A lever that tips the trowel of a plastering machine swings through 45 degrees on this fixed journal, once up and once down for every strip of wall. The lever brings two sealed needle bearings without inner rings, 16 mm inside, which sit 0 to 14 and 16 to 30 mm from its inner face; that face must run 2 mm clear of a flat steel ear, 6 mm thick, with a 10.2 mm hole on the axis. A link pulls on the lever with up to 400 N, 98 mm out from the same face, gritty water gets everywhere, and two journals a machine make 600 a year.

Needles without an inner ring run on the journal itself, so it has to be a raceway: 100Cr6, hardened to 60 HRC and ground to 15.99 mm.

The link pulls far outside the bearings. The outer 2 mm of each is seal, so with the inner one seated 2 mm deeper, as asked below, their needles are centred 10 and 22 mm from the lever's inner face. The outer one carries 400 × 88 / 12 = 2.9 kN, and the root sees 400 N × 98 mm = 39 N m. A flange of 28 mm spreads that moment on the ear, and its 2 mm thickness sets the lever's clearance. An M10 bolt through the 10.2 mm bore clamps the piece. At the root the sleeve alone would see about 130 MPa.

The journal is 30.4 mm long for a lever of 30 mm, so the lever keeps 0.4 mm of end play when the bolt is tight. A relief 0.2 mm deep with a 0.6 mm radius lets the grinding wheel run out at the flange without a sharp notch.

That relief takes up the first 2 mm of the journal. The lever's inner bearing still sits flush with its inner face, so its seal lip hangs over the groove and lets gritty water in to the needles. Before the pieces are made, the lever's designer is asked to press that bearing 2 mm deeper, 2 to 16 mm from the inner face and against the outer one; until then this need is not met. Its lip then runs on the ground journal, and the outer bearing carries 2.9 kN instead of 2.6.

The part in CadQuery (millimetres):

```python
"""Arm pivot."""

import cadquery as cq

KNUCKLE_T = 6
HUB_T = 24
PIVOT_FLANGE = 2

NEEDLE_BORE = 16
ARM_PIVOT, ARM_PIVOT_FLANGE = (10.2, PIVOT_FLANGE, KNUCKLE_T + HUB_T + 0.4, NEEDLE_BORE - 0.01), 28
ARM_PIVOT_RELIEF = (0.2, 1.25, 2, 0.6)  # DIN 509 E: depth, width of its floor, whole width and radius; the lever's inner bearing must be moved to start beyond it


def make_arm_pivot():
    """The hardened raceway of two needle bearings, bolted on a wide flange. z counts from the ear, so the lever's inner face is at z = 2."""
    (bore, flange, journal, d), (depth, floor, width, radius) = ARM_PIVOT, ARM_PIVOT_RELIEF
    r, j, top = ARM_PIVOT_FLANGE / 2, d / 2, flange + journal
    return (
        cq.Workplane("XZ")
        .moveTo(bore / 2, 0)
        .lineTo(r - 0.5, 0)
        .lineTo(r, 0.5)
        .lineTo(r, flange)
        .lineTo(j - depth + radius, flange)
        .tangentArcPoint((j - depth, flange + radius), relative=False)
        .lineTo(j - depth, flange + floor)
        .lineTo(j, flange + width)
        .lineTo(j, top - 0.3)
        .lineTo(j - 0.3, top)
        .lineTo(bore / 2, top)
        .close()
        .revolve(360, (0, 0, 0), (0, 1, 0))
    )


result = make_arm_pivot()
```
